Where a drone's landing leg meets the bar that ties it to the opposite leg, we need a connector. There are four on each craft, so 80,000 a year, all identical.

Put the origin on the leg's axis, with z down the leg. The leg is a 28 mm tube that passes right through, and the connector must slide along it into place. The bar is a 20 mm tube whose axis meets the origin and rises 8.8° from square to the leg; its end stops just over 22 mm from the leg's axis. Both tubes may be drilled across, square to the plane that they share.

In the worst landing, on one corner, the bar pushes or pulls with about 770 N. Mud, rain and fertiliser get everywhere.

The 770 N must pass from one tube to the other without relying on grip, so a bolt crosses each tube. In double shear the bar's M4 sees 770 / (2 x 8.8 mm²) = 44 MPa.

The shape is two sleeves meeting at 8.8° off square, which die-casts in A380 with a slide for each tube. Powder coating keeps fertiliser off.

The leg sleeve is 38 mm long and 35 mm across. Its bore starts at 28.5 mm and opens with the slide's draft, which keeps 2.9 mm of wall at the sleeve's wide end. A bore that starts at 28.1 mm won't go over the leg once it is coated: 0.08 mm of powder all round takes 0.16 mm, and it has only 0.1 mm to spare. At 28.5 mm, 0.34 mm is left for the tolerances of casting and tube. The bar's socket needs a truer fit: it is drilled to 20.5 mm from the 48 mm end down to 22 mm, which gives just over 25 mm of engagement in a 27 mm sleeve. Bosses of 12 mm give the bolt heads and nuts flat seats; the bar's bolt sits 36 mm out.

CAD program (CadQuery, mm):

```python
"""Crossbar tee."""

import math
import cadquery as cq


def sin(a):
    return math.sin(math.radians(a))


def cos(a):
    return math.cos(math.radians(a))


def tan(a):
    return math.tan(math.radians(a))


def polar(r, a):
    return r * cos(a), r * sin(a)


LEG_D = 28
TEE_ANGLE = 8.8
TEE_FLOOR = 22
TEE_BOLT = 36
BAR_D = 20


def peg(at, d, z0, z1, draft=0, on="XY"):
    """A round of d at z0, narrowing toward z1 by its draft."""
    plane = cq.Plane.named(on)
    high = abs(z1 - z0)
    along = plane.zDir * math.copysign(1, z1 - z0)
    return cq.Workplane(obj=cq.Solid.makeCone(d / 2, d / 2 - high * tan(draft), high, plane.toWorldCoords((*at, z0)), along))


def on_branch(body):
    """Turn a body drawn along X onto the branch."""
    return body.rotate((0, 0, 0), (0, 1, 0), TEE_ANGLE)


TEE_END = 48
TEE_BOLTS = [(0, 0), polar(TEE_BOLT, -TEE_ANGLE)]


def tee_cores(reach=3):
    """The room for the leg, with 0.5 to spare for powder and tolerances, and the lead hole for the crossbar."""
    leg = peg((0, 0), LEG_D + 0.5, -19.5, 19 + reach, -0.55)
    length = TEE_END + reach - 16.5
    grow = length * tan(1)
    inner = cq.Sketch().rect(16.8, 14.2).vertices().fillet(7)
    outer = cq.Sketch().rect(16.8 + 2 * grow, 14.2 + 2 * grow).vertices().fillet(7 + grow)
    lead = (
        cq.Workplane("YZ", origin=(16.5, 0, -5.2))
        .placeSketch(inner, outer.moved(cq.Location(cq.Vector(0, 0, length))))
        .loft(ruled=True)
    )
    return leg, lead


def crossbar_tee_casting():
    casting = cq.Workplane("XY").circle(35 / 2).extrude(19, both=True)
    casting = casting.union(on_branch(cq.Workplane("YZ").circle(27 / 2).extrude(TEE_END)))
    for s in (1, -1):
        for at, high in zip(TEE_BOLTS, (18, 14)):
            casting = casting.union(peg(at, 12, 0, s * high, 2, on="XZ"))

    # draft on the three mouths
    side = 25
    drop = side * tan(1)
    top, end = 19 - 0.1, TEE_END - 0.1
    leg_mouths = (
        cq.Workplane("YZ")
        .polyline([
            (0, top), (-side, top - drop), (-side, drop - top),
            (0, -top), (side, drop - top), (side, top - drop),
        ])
        .close()
        .extrude(80, both=True)
    )
    branch_mouth = on_branch(
        cq.Workplane("XY")
        .polyline([(-40, -side), (end - drop, -side), (end, 0), (end - drop, side), (-40, side)])
        .close()
        .extrude(50, both=True)
    )
    casting = casting.intersect(leg_mouths).intersect(branch_mouth)

    for core in tee_cores():
        casting = casting.cut(core)
    return casting


bar_r = (BAR_D + 0.5) / 2
bar_hole = on_branch(
    cq.Workplane("XZ")
    .polyline([(TEE_FLOOR - 0.6 * bar_r, 0), (TEE_FLOOR, bar_r), (TEE_END, bar_r), (TEE_END, 0)])
    .close()
    .revolve(360, (0, 0), (1, 0))
)
bolt_holes = cq.Workplane("XZ").pushPoints(TEE_BOLTS).circle(4.5 / 2).extrude(20, both=True)

result = crossbar_tee_casting().cut(bar_hole).cut(bolt_holes)
```
